A robot's upper arm carries an iron peg that must land on something soft at the forward end of its swing. This is the soft part, on a steel block.

- Datum: midway between two M4 threads, which lie 24 mm apart along the block's face. The face is 41 mm long. The block is 34 mm wide there, but its long edges are rounded by 3 mm, which leaves 27 mm flat: 12.6 mm to one side of the middle and 14.8 mm to the other.
- The peg must be met 25 mm off the face. It covers 30 mm of the width, and the length from 9 mm on one side of the middle to past the other end.
- The drive can press with 2,695 N m at 142 mm, which is 19 kN. A runaway at 140°/s hits harder, and the part may be spent.
- Metal must never touch the peg.
- Oil mist. 400 a year, replaced with hand tools.

A peg landing on steel would pass the whole blow into the castings, so the full 25 mm up to the peg is polyurethane, which stands oil and springs back. The buffer of 40 × 30 mm covers the width of the steel flat behind it and hangs up to 2.4 mm over the rounded edges. The gap there is 1.2 mm at most, and the squeezed material closes it.

The peg covers about 29 × 30 mm. Less one screw hole, 19 kN presses there at roughly 23 MPa. That squeezes the material deeply, so the screws have to lie deeper still. Two 8 mm bores go down to a 4 mm floor, where M4 button heads sit with their tops about 19 mm below the surface. The screws only locate the buffer, since the blow pushes it onto its seat.

At 400 a year I mill it from slab. The shape is a plain block with 3 mm corners and straight holes, and no mould is needed. How it survives a full runaway is to be tested.

The model, in CadQuery:

```python
"""Front buffer."""

import cadquery as cq

CLEAR = {3: 3.4, 4: 4.5, 5: 5.5, 6: 6.6, 8: 9, 10: 11, 12: 13.5}

FRONT_BUFFER = (40, 30, 25)
BUFFER_SPOTS = [(12, 0), (-12, 0)]

FRONT_BUFFER_TAPS = 4
BUFFER_UNDER_HEAD = 4  # the button heads lie deeper than a buffer gives

width, height, thick = FRONT_BUFFER

result = (
    cq.Workplane("XY")
    .box(width, height, thick, centered=(True, True, False))
    .edges("|Z")
    .fillet(3)
    .faces(">Z")
    .workplane(origin=(0, 0, thick))
    .pushPoints(BUFFER_SPOTS)
    .cboreHole(CLEAR[FRONT_BUFFER_TAPS], 2 * FRONT_BUFFER_TAPS, thick - BUFFER_UNDER_HEAD)
)
```
